This plate is the base of the carriage that runs along a laser cutter's beam, with 82 kg on it at 0.8 g. Take x along the beam and y across it from the carriage's middle, y negative to the front. It lies on four guide blocks, 84 x 48, at (±85, ±70), each with four M6 threads, 35 x 35 apart and 8 deep. A gearbox stands on it on a 13 mm plate, with its axis at (0, 10.8). Its 90 mm spigot reaches 30 below its flange, and a pinion hangs below that. Four M8 screws at ±88 and ±45 from the axis hold it, and it shifts up to 3 mm in y to set the gear. The pinion pushes with up to 2140 N.

An upright tool plate hangs on the front edge at y = -130, by M8 bolts at x ±82 and ±104 and 8 mm pins at x ±66. Covers screw to the sides at x ±135 and a post to the rear edge at y = 140. Two gussets stand on top at x ±122 and brace the tool plate, each held by M6 screws from below at y = -105 and 0. Also on top are a jack block that draws the gearbox into mesh, on M5 screws at (±13, -69.2), an oil manifold on M5 screws at (±44, 126), and an earth lug on an M5 screw at (-80, 110). Five 4 mm oil tubes pass down through the plate at y = 98, from x = -18 to 30. 200 a year.

Every neighbour needs a true face or edge, and the plate has to be light, so it is milled from 6061-T6. It is 270 x 270 and 19 thick. The front edge sets the thickness: an M8 thread in it keeps 5.5 mm of metal above and below.

A square window of 112 lets pinion and spigot through. It leaves 11 round the spigot, of which the gear setting uses 3.

On the underside, along the front blocks' outer sides, runs a rib 5 wide and 3 high. Those blocks are pushed against it before tightening, which lines the carriage up with its rail. The block screws sink 6.2 into counterbores, so an M6 x 20 reaches 7.2 into the 8 of thread.

The pin holes in the front edge are reamed to 7.98 and hold their pins tight. The tool plate's holes are 8.02 and the pins up to 8.015, so with two round holes it goes on only if the 132 between the pins agrees within 0.005 on both plates, which milling them separately doesn't ensure. The tool plate's designer is therefore asked to make one of its two holes a slot, 8.02 high and 8.5 long in x. That leaves the pin 0.24 either way along x, so the tool plate slides over both pins and comes back to the same place. The holes in this plate stay round.

The model, in CadQuery:

```python
"""Saddle."""

import math
import cadquery as cq


def grid(us, vs):
    return [(u, v) for u in us for v in vs]


def pair(half, middle=0):
    return middle - half, middle + half


def around(centres, spots):
    return [(a + u, b + v) for a, b in centres for u, v in spots]


PITCH = {3: 0.5, 4: 0.7, 5: 0.8, 6: 1, 8: 1.25, 10: 1.5, 16: 2}  # metric coarse
CLEAR = {3: 3.4, 4: 4.5, 5: 5.5, 6: 6.6, 8: 9, 10: 11}  # clearance holes to ISO 273
PIN_TIGHT = {6: 5.98, 8: 7.98}  # reamed holes that hold a dowel pin
HG25 = dict(w=23, h=22, pitch=60, screw=6, hole=7, bore=11, sink=9, block=(48, 84, 40), span=35, depth=8)
PINION_LEAD = 200  # travel for one turn
PINION_R = PINION_LEAD / (2 * math.pi)
MOUNT_SLOTS = grid(pair(45), pair(88))
DRIVE_WINDOW = 112
JACK_X = -80  # jack block from the pinion's axis
JACK_SCREWS = grid([0], pair(13))
X_RAIL_Y = 70
X_RACK_Y = -21  # pitch line
MANIFOLD_EARS = grid([0], pair(44))
NIPPLES = range(-30, 31, 12)  # along a manifold; the last is its inlet
SADDLE_T = 19
SADDLE_HALF = 135
SADDLE_Y = (-130, 140)
SADDLE_MID = SADDLE_T / 2
SADDLE_SINK = 6.2  # counterbores for M6
X_BLOCKS = grid(pair(85), pair(X_RAIL_Y))
X_DRIVE = (0, X_RACK_Y + PINION_R)  # (x, y) of the pinion
X_MANIFOLD = (0, 126)
SADDLE_OIL_HOLES = grid([-along for along in NIPPLES[:5]], [98])
SADDLE_EARTH = (-80, 110)
Z_BASE_BOLTS = grid((-104, -82, 82, 104), [SADDLE_MID])
Z_BASE_PINS = grid(pair(66), [SADDLE_MID])
RIB = 3  # height of the locating rib
SADDLE_RIB = pair(2.5, -X_RAIL_Y - HG25["block"][0] / 2 - 2.5)  # the front blocks lie against it
POST_SCREWS = grid((-100, -60, 60, 100), [SADDLE_MID])
CHEEK_SCREWS = grid((-25, 25, 115), [SADDLE_MID])
GUSSET_X = 122
GUSSET_FEET = (-105, 0)


def slab(xs, ys, zs):
    return (
        cq.Workplane("XY", origin=(xs[0], ys[0], zs[0]))
        .box(xs[1] - xs[0], ys[1] - ys[0], zs[1] - zs[0], centered=False)
    )


def drills(plane, origin, spots, d, depth):
    return cq.Workplane(plane, origin=origin).pushPoints(spots).circle(d / 2).extrude(depth)


def tapped(plane, origin, spots, size, depth):
    """Blind threads from a face; the tap drill goes three pitches further. The depth's sign gives the way."""
    thread = drills(plane, origin, spots, size, depth)
    tap_depth = depth + math.copysign(3 * PITCH[size], depth)
    return thread.union(drills(plane, origin, spots, round(size - PITCH[size], 1), tap_depth))


def swapped(spots):
    return [(v, u) for u, v in spots]


def block_holes(guide):
    return grid(pair(guide["span"] / 2), pair(guide["span"] / 2))


blocks = around(X_BLOCKS, block_holes(HG25))
small_holes = (
    around([(0, X_DRIVE[1] + JACK_X)], swapped(JACK_SCREWS))
    + around([X_MANIFOLD], swapped(MANIFOLD_EARS))
    + [SADDLE_EARTH]
)
window = (
    cq.Workplane("XY")
    .center(*X_DRIVE)
    .rect(DRIVE_WINDOW, DRIVE_WINDOW)
    .extrude(SADDLE_T)
    .edges("|Z")
    .fillet(10)
)

part = (
    slab(pair(SADDLE_HALF), SADDLE_Y, (0, SADDLE_T))
    .cut(window)
    .faces(">Z")
    .workplane(origin=(0, 0, 0))
    .pushPoints(blocks)
    .cboreHole(CLEAR[6], 11, SADDLE_SINK)
    .pushPoints(grid(pair(GUSSET_X), GUSSET_FEET))
    .hole(CLEAR[6])
    .pushPoints(around([X_DRIVE], swapped(MOUNT_SLOTS)))
    .hole(8)
    .pushPoints(small_holes)
    .hole(5)
    .pushPoints(SADDLE_OIL_HOLES)
    .hole(CLEAR[8])
    .union(slab(pair(SADDLE_HALF), SADDLE_RIB, (-RIB, 0)))
)

# XZ looks along -y, so negative depths go into the front edge
front = (0, SADDLE_Y[0], 0)
back = (0, SADDLE_Y[1], 0)
part = (
    part.cut(tapped("XZ", front, Z_BASE_BOLTS, 8, -20))
    .cut(drills("XZ", front, Z_BASE_PINS, PIN_TIGHT[8], -18))
    .cut(drills("XZ", front, Z_BASE_PINS, 7.8, -21))
    .cut(tapped("XZ", back, POST_SCREWS, 6, 15))
)
for side in (-1, 1):
    part = part.cut(tapped("YZ", (side * SADDLE_HALF, 0, 0), CHEEK_SCREWS, 5, -side * 12))

result = part
```
